This bracket ties a diagonal brace to the right upright of a small bench stand. Measure from the bench, under the middle of the upright's front face.

The upright is 15 x 15 mm and runs past the bracket. The brace, also 15 x 15 mm, leaves its back face and descends rearward at 45°. Its centre line starts 20.3 mm behind the datum at a height of 81.6 mm. The outer sides of both lie flush, 7.5 mm from the middle. Both have a slot along the centre of every face, with a 1.1 mm lip that holds M3 nuts 2.4 mm thick.

The brace pushes or pulls with up to 26 N along its length. Keep the upright's inner and back faces free for the hand's mount. Dry room, no heat. Five a year.

At five a year I print it in PLA, which is stiff and sees no heat here. It is an angle: a side plate over the upright and brace, and a flange round the upright's front. Three screws through each upright face stop the plate turning as the brace pulls.

Both walls are 2.4 mm thick. With the 1.1 mm lip and 2.4 mm nut that makes 5.9 mm, so a 6 mm screw fills the nut.

Two screws hold the brace, 24 mm apart. The brace's slot runs along the load, so only their grip keeps it from sliding. At 13 N each and a friction of 0.2 they must clamp with 13/0.2 = 65 N. Tightened to 0.2 N m, an M3 screw gives about 200/(0.2 x 3) = 333 N. Its 5.7 mm head over the 3.4 mm hole then presses 333/16.4 = 20 MPa on the plastic. PLA bears that but creeps, so tighten these screws again after a day and check them from time to time. The plate's rear edge slopes at 45° and covers the full width of the brace. The part prints on its outer face, with the flange rising from the bed, so it needs no support.

CAD program (build123d, mm):

```python
"""Right gusset. Wraps the post's front and outer faces and holds the brace. Origin under the middle of the post's front face."""

import math
from build123d import *

M3_CLEAR = 3.4
BEAM = 15
HALF = BEAM / 2
BRACKET_T = 2.4
GUSSET_Z = [63, 78, 93]
BRACE_Z = 81.6
BRACE_HOLES = [6.5, 30.5]
GUSSET = [(-BRACKET_T, 55, 0), (48, 55, 1), (48, 67, 1), (BEAM, 100, 1), (-BRACKET_T, 100, 0)]  # y, z


def frame(origin, z_dir, x_dir=None):
    return Plane(origin, x_dir=x_dir, z_dir=z_dir).location


def spot(place, x=0, y=0, z=0):
    return (place * Pos(x, y, z)).position


def way(place, x=0, y=0, z=0):
    return spot(place, x, y, z) - place.position


def polar(r, angle):
    return r * math.cos(math.radians(angle)), r * math.sin(math.radians(angle))


BRACE = frame((0, BEAM + polar(HALF, 45)[0], BRACE_Z), (0, 1, -1), (1, 0, 0))
CUT = Mode.SUBTRACT
X, Y, Z = Vector(1, 0, 0), Vector(0, 1, 0), Vector(0, 0, 1)
ON_BASE = (Align.CENTER, Align.CENTER, Align.MIN)


def outline(corners, inset=0):
    """Face from anticlockwise corners (u, v, radius), with its edges moved inward by inset."""
    points, ends = [Vector(c[0], c[1]) for c in corners], []
    for k, (_, _, radius) in enumerate(corners):
        a, b = (points[k] - points[k - 1]).normalized(), (points[(k + 1) % len(points)] - points[k]).normalized()
        turn = math.atan2(a.cross(b).Z, a.dot(b))
        inward = Z.cross(a + b).normalized()
        corner = points[k] + inward * (inset / math.cos(turn / 2))
        r = max(radius - inset * math.copysign(1, turn), 0.3) if radius else 0
        run, sag = r * math.tan(abs(turn) / 2), math.copysign(r / math.cos(turn / 2) - r, turn)
        ends.append((corner - a * run, corner + inward * sag, corner + b * run))
    edges = []
    for k, (start, middle, end) in enumerate(ends):
        edges.append(Edge.make_line(ends[k - 1][2], start))
        if corners[k][2]:
            edges.append(Edge.make_three_point_arc(start, middle, end))
    return Face(Wire(edges))


def across(sketch, x0, x1, mode=Mode.ADD, place=Location()):
    """Extrudes a sketch in y and z from x0 to x1."""
    extrude(place * (Plane.YZ.offset(x0) * sketch), x1 - x0, dir=way(place, x=1), mode=mode)


def block(xs, ys, zs, mode=Mode.ADD):
    with Locations((sum(xs) / 2, sum(ys) / 2, sum(zs) / 2)):
        Box(*(abs(b - a) for a, b in (xs, ys, zs)), mode=mode)


def rod(at, along, d, length, mode=Mode.ADD):
    with Locations(frame(at, along)):
        Cylinder(d / 2, length, align=ON_BASE, mode=mode)


with BuildPart() as part:
    across(outline(GUSSET), HALF, HALF + BRACKET_T)
    block((-HALF, HALF), (-BRACKET_T, 0), (GUSSET[0][1], GUSSET[-1][1]))
    for z in GUSSET_Z:
        rod((0, 0, z), -Y, M3_CLEAR, BRACKET_T, CUT)
        rod((HALF, HALF, z), X, M3_CLEAR, BRACKET_T, CUT)
    for run in BRACE_HOLES:
        rod(spot(BRACE, HALF, 0, run), X, M3_CLEAR, BRACKET_T, CUT)

result = part.part
```
